A robot joint has a hollow motor whose shaft drives a reducer at one end and carries a brake disc and encoder ring at the other.

Datum: the outer face of the front bearing, z = 0, positive towards the brake.

- A tube, 10.98 mm across, which turns slowly with the joint's output, runs through the whole length without contact.
- Reducer input: z = −11 to −1, bore 14 mm with a flat 6.62 mm from the axis. It must be held both ways along the axis. Screw heads on the joint's output begin below z = −22.
- Ball bearings: 15 mm bore, 5 mm wide, at z = 0 and z = 24.
- Rotor: 17 mm bore, z = 7.5 to 21.5.
- Brake disc: z = 31 to 37, same bore and flat; it floats.
- Encoder ring: 14 mm bore, stops on the shaft's end at z = 47 and is held by a set screw.
- Torque 0.35 N m at most; 1,500 rpm.
- The encoder is magnetic and lies close to the brake's coil.
- 150 a year.

Torque hardly matters: at the thinnest round section 0.35 N m gives under 2 MPa. What counts is that bearings, rotor and encoder run true.

I turn the shaft from 303, which cuts freely and, being austenitic, leads little of the brake's field to the encoder. The bearing seats are ground between centres.

The bore is 11.4 mm, 0.21 mm clear of the tube all round. Outside, the diameters rise from both ends to a 19 mm collar. The rotor slides on from the front to that collar, over a 16.96 mm seat with a gap for adhesive. Each bearing follows from its own end to a shoulder.

Both 13.98 mm ends have a flat 6.6 mm from the axis. The front one drives the reducer's input, held between the bearing seat's shoulder and a circlip in a 13.4 mm groove. The rear one drives the brake disc and gives the encoder's set screw a face to bear on.

The model, in CadQuery:

```python
"""Motor shaft. The brief's datum, the outer face of the front bearing, lies at z = 43 here; the brake's end is up."""

import cadquery as cq

SLIP = 0.02  # taken off a pilot
GLUE_GAP = 0.04
BEARING_PRESS = 0.01
CROSS_WIDTH = 8
CROSS_Z = 3
CROSS_TOP = CROSS_Z + CROSS_WIDTH
HUB_RING_THICK = 2.5
CUP_Z = CROSS_TOP + HUB_RING_THICK  # strain wave set, size 14
SPLINE_WIDTH = 6
SPLINE_Z = CUP_Z + 18.5
SPLINE_TOP = SPLINE_Z + SPLINE_WIDTH
GENERATOR_TOP = SPLINE_TOP + 4
BALL_BORE = 15
BALL_WIDTH = 5
BALL_SEAT = BALL_BORE + BEARING_PRESS
FRONT_BALL_Z, REAR_BALL_Z = 43, 67
STATOR_Z = 52.5
STATOR_STACK = 10
STATOR_TOP = STATOR_Z + STATOR_STACK
ROTOR_BORE = 17
ROTOR_OVERHANG = 2
MOTOR_TOP = 74
SHAFT_D, SHAFT_FLAT, SHAFT_START, SHAFT_END = 14, 6.6, 29.5, 90
SHAFT_BORE = 11.4  # the long narrow gap round the cable tube keeps the grease from brake and encoders


def chamfered(section):
    """The corners of a section given as (diameter, z) or (diameter, z, chamfer), as (radius, z)."""
    corners, out = [cq.Vector(p[0] / 2, p[1]) for p in section], []
    for k, corner in enumerate(corners):
        if len(section[k]) < 3:
            out.append(corner)
        else:
            out += [corner + (other - corner).normalized() * section[k][2] for other in (corners[k - 1], corners[(k + 1) % len(corners)])]
    return [(p.x, p.y) for p in out]


ROTOR_TOP = STATOR_TOP + ROTOR_OVERHANG
CLIP_GROOVE_D, CLIP_GROOVE = 13.4, 1.1  # DIN 471, 14 x 1
MOTOR_SHAFT = [(SHAFT_BORE, SHAFT_START, 0.2), (SHAFT_D - SLIP, SHAFT_START, 0.3), (SHAFT_D - SLIP, SPLINE_Z - CLIP_GROOVE), (CLIP_GROOVE_D, SPLINE_Z - CLIP_GROOVE), (CLIP_GROOVE_D, SPLINE_Z), (SHAFT_D - SLIP, SPLINE_Z),
               (SHAFT_D - SLIP, GENERATOR_TOP), (BALL_SEAT, GENERATOR_TOP, 0.2), (BALL_SEAT, FRONT_BALL_Z + BALL_WIDTH), (ROTOR_BORE - GLUE_GAP, FRONT_BALL_Z + BALL_WIDTH, 0.3), (ROTOR_BORE - GLUE_GAP, ROTOR_TOP),
               (ROTOR_BORE + 2, ROTOR_TOP), (ROTOR_BORE + 2, REAR_BALL_Z - 1), (ROTOR_BORE, REAR_BALL_Z - 1), (ROTOR_BORE, REAR_BALL_Z), (BALL_SEAT, REAR_BALL_Z), (BALL_SEAT, MOTOR_TOP - 1, 0.3),
               (SHAFT_D - SLIP, MOTOR_TOP - 1), (SHAFT_D - SLIP, SHAFT_END, 0.3), (SHAFT_BORE, SHAFT_END, 0.2)]
SHAFT_FLATS = ((SHAFT_START, GENERATOR_TOP), (MOTOR_TOP - 1, SHAFT_END))  # they drive the wave generator, and the brake disc and code ring

shaft = cq.Workplane("XZ").polyline(chamfered(MOTOR_SHAFT)).close().revolve(360, (0, 0), (0, 1))
for z0, z1 in SHAFT_FLATS:
    shaft = shaft.cut(cq.Workplane("XY", origin=(0, SHAFT_FLAT, z0)).box(SHAFT_D, 2, z1 - z0, centered=(True, False, False)))

result = shaft
```
